To set strip widths of 50 to 600 mm, a shear has a stop plate on the rear end of a sliding bar beneath its table. The bar runs on its corner in a 90 degree vee guide made for a 45 mm square, 175 mm long, whose rear face is 20 mm in front of the cut; a bent cap below has an inside radius of 6 mm and stands 0.4 mm off the flanks. The plate and its carrier, 6 kg, bolt to the rear end with two M10 screws 24 mm apart, one above the other, the plate's stop face 8 mm in front of that end. The bar must not pull out of the guide either way, and the user needs to read its position.

Fully out, the bar overhangs the guide by 705 mm. A solid 45 mm square sags about 0.1 mm under the plate and 0.07 mm under its own weight, which does not matter for a stop.

Bright C45 square bar comes straight and smooth enough to slide, so it is sawn to 880 mm, drilled and marked. Its corners come sharp, though, and would foul the cap's bend by 1.9 mm, so 5 mm radii are milled along all four; these clear the bend by 0.15 mm.

That length keeps the full 175 mm of guide engaged when the plate stands 677 mm behind the cut. An M8 thread in the front end takes a washer that meets the cap there. Another M8 thread, in an upper flank near the rear, takes a screw whose head meets the guide when the plate is 45 mm from the cut.

Two M10 threads in the rear end hold the carrier. Grooves across the top corner, every 10 mm and 0.5 mm deep, show the plate's distance from the cut at the guide's front face. They start 7 mm from the bar's front end and run on to 627 mm, which gives 670 down to 50 mm. From 10 to 600 mm, they would stand for 77, 87 and so on to 667 mm, and none would serve widths below 77 mm.

Bare grooves would have to be counted, so the distance is engraved at every 50 mm. The numbers are 6.6 mm high and stand in an upper flank, each just in front of its groove, where the guide doesn't hide it. They are 0.5 mm deep, so that sliding doesn't rub them off, and their burrs are stoned away, as that flank bears on the guide.

The model, in FreeCAD:

```python
"""Gauge bar. Lies on its corner, with the ticks on top and their numbers beside them."""

import math
import FreeCAD as App
import Part
from FreeCAD import Vector

GAUGE_SQ = 45
GAUGE_R = 5
GAUGE_Y = (-665, 215)
GAUGE_TICKS, TICK_W, TICK_DEEP = range(-658, -37, 10), 1.5, 0.5  # 670 down to 50 mm from the cut
GUIDE_Y = (-195, -20)
END_SCREW_Z = -16
GAUGE_IN = 162
GAUGE_STOP_Y = GUIDE_Y[1] + 6.5 + GAUGE_IN
CARRIER_SCREWS = [(0, -12), (0, 12)]
PITCH = {6: 1, 8: 1.25, 10: 1.5, 12: 1.75, 16: 2}
PLATE_T = 8
TICK_ZERO = GAUGE_Y[1] - PLATE_T + GUIDE_Y[0]  # less a tick's y, this is the plate's distance when the tick is at the guide's front face
NUMBER_X, DIGIT_STEP, DIGIT_UNIT, STROKE = -14, 5, 3, 0.6
# Each digit's strokes, from (u, v) to (u, v), on a grid one unit wide and two high
DIGITS = {
    "0": [(0, 0, 0, 2), (1, 0, 1, 2), (0, 0, 1, 0), (0, 2, 1, 2)],
    "1": [(0.5, 0, 0.5, 2)],
    "2": [(0, 2, 1, 2), (1, 1, 1, 2), (0, 1, 1, 1), (0, 0, 0, 1), (0, 0, 1, 0)],
    "3": [(0, 2, 1, 2), (1, 0, 1, 2), (0, 1, 1, 1), (0, 0, 1, 0)],
    "4": [(0, 1, 0, 2), (0, 1, 1, 1), (1, 0, 1, 2)],
    "5": [(0, 2, 1, 2), (0, 1, 0, 2), (0, 1, 1, 1), (1, 0, 1, 1), (0, 0, 1, 0)],
    "6": [(0, 2, 1, 2), (0, 0, 0, 2), (0, 1, 1, 1), (1, 0, 1, 1), (0, 0, 1, 0)],
}


def block(x, y, z):
    return Part.makeBox(x[1] - x[0], y[1] - y[0], z[1] - z[0], Vector(x[0], y[0], z[0]))


def tapped(d, depth):
    """A tapped hole down from z = 0, with the tap drill's hole and point under it."""
    core, drilled = round(d - PITCH[d], 1) / 2, depth + 4
    thread = Part.makeCylinder(d / 2, depth + 1, Vector(0, 0, -depth))
    drill = Part.makeCylinder(core, drilled, Vector(0, 0, -drilled))
    point = Part.makeCone(0, core, 0.6 * core, Vector(0, 0, -drilled - 0.6 * core))
    return thread.multiFuse([drill, point]).removeSplitter()


def engraved(number, tick):
    """The strokes of a number just in front of its tick, while the bar still lies flat; it is read from the front."""
    strokes, edge, low = [], STROKE / 2, tick - 1 - 2 * DIGIT_UNIT
    for i, digit in enumerate(str(number)):
        left = NUMBER_X + i * DIGIT_STEP
        for u1, v1, u2, v2 in DIGITS[digit]:
            x = (left + u1 * DIGIT_UNIT - edge, left + u2 * DIGIT_UNIT + edge)
            y = (low + v1 * DIGIT_UNIT - edge, low + v2 * DIGIT_UNIT + edge)
            strokes.append(block(x, y, (GAUGE_SQ / 2 - TICK_DEEP, GAUGE_SQ / 2 + 1)))
    return strokes


GAUGE_CORNER = GAUGE_SQ / math.sqrt(2) - GAUGE_R * (math.sqrt(2) - 1)
UPPER_FLANK = Vector(1, 0, 1).normalize()
GAUGE_TAPS = [
    (8, 17, Vector(0, GAUGE_Y[0], END_SCREW_Z), Vector(0, -1, 0)),
    (8, 15, UPPER_FLANK * (GAUGE_SQ / 2) + Vector(0, GAUGE_STOP_Y, 0), UPPER_FLANK),
]
GAUGE_TAPS += [(10, 17, Vector(x, GAUGE_Y[1], z), Vector(0, 1, 0)) for x, z in CARRIER_SCREWS]

half = GAUGE_SQ / 2
bar = block((-half, half), GAUGE_Y, (-half, half))
bar = bar.makeFillet(GAUGE_R, [e for e in bar.Edges if e.Length > GAUGE_SQ + 1])
bar = bar.cut([stroke for y in GAUGE_TICKS if (TICK_ZERO - y) % 50 == 0 for stroke in engraved(TICK_ZERO - y, y)])
bar = bar.rotated(Vector(0, 0, 0), Vector(0, 1, 0), 45)

bar = bar.cut([block((-9, 9), (y - TICK_W / 2, y + TICK_W / 2), (GAUGE_CORNER - TICK_DEEP, 40)) for y in GAUGE_TICKS])
for d, depth, at, way in GAUGE_TAPS:
    hole = tapped(d, depth)
    hole.Placement = App.Placement(at, App.Rotation(Vector(0, 0, 1), way))
    bar = bar.cut(hole)

result = bar
Part.show(result)
```
